Five seams in a robot arm each need a cover that keeps splashes and dust out and hides the clamp beneath. The seam is a groove 13.4 mm wide between two shoulders 116 mm across, with a floor 113 mm across. The cover can be slipped onto a link beforehand, but it enters the groove only after the links are joined, over a 116 mm shoulder. Dealers must be able to move it aside and refit it. On three of the five seams one link turns past the other at up to 180°/s, and the last 3 mm of the floor turns with it. Oil and cleaning agents may reach the cover. The yearly need is 15,000.

The cover reaches its groove over a shoulder 3 mm larger than the floor, so it has to stretch. I make it an endless flat band, compression-moulded in NBR, which withstands oil.

The bore is moulded at 110.7 mm for a floor of 113, so the band grips with 2.1% stretch and needs no glue. Passing the 116 mm shoulder takes 4.8%, which is easy by hand. At 13.0 mm wide it leaves 0.2 mm at each side, so it does not jam against the link that turns.

Its section is a plain rectangle 2.65 mm thick. Stretched on, it stands about 1 mm above the housings, which gives the fingers an edge to lift it by.

CAD program (CadQuery, mm):

```python
"""Large flat ring."""

import cadquery as cq

SEAM, BAND_T, BAND_PLAY = 13.4, 1.5, 0.2  # the groove's width between two shoulders, and its depth; the flat ring's play at each side
BAND_STRETCH = 1.021  # a flat ring is drawn as moulded, with its bore under its seat; stretched on, it stands up to 1 proud

r = 58
land = r - BAND_T
inner = round(2 * land / BAND_STRETCH, 1) / 2

result = (
    cq.Workplane("XY", origin=(0, 0, BAND_PLAY))
    .circle(r)
    .circle(inner)
    .extrude(SEAM - 2 * BAND_PLAY)
)
```
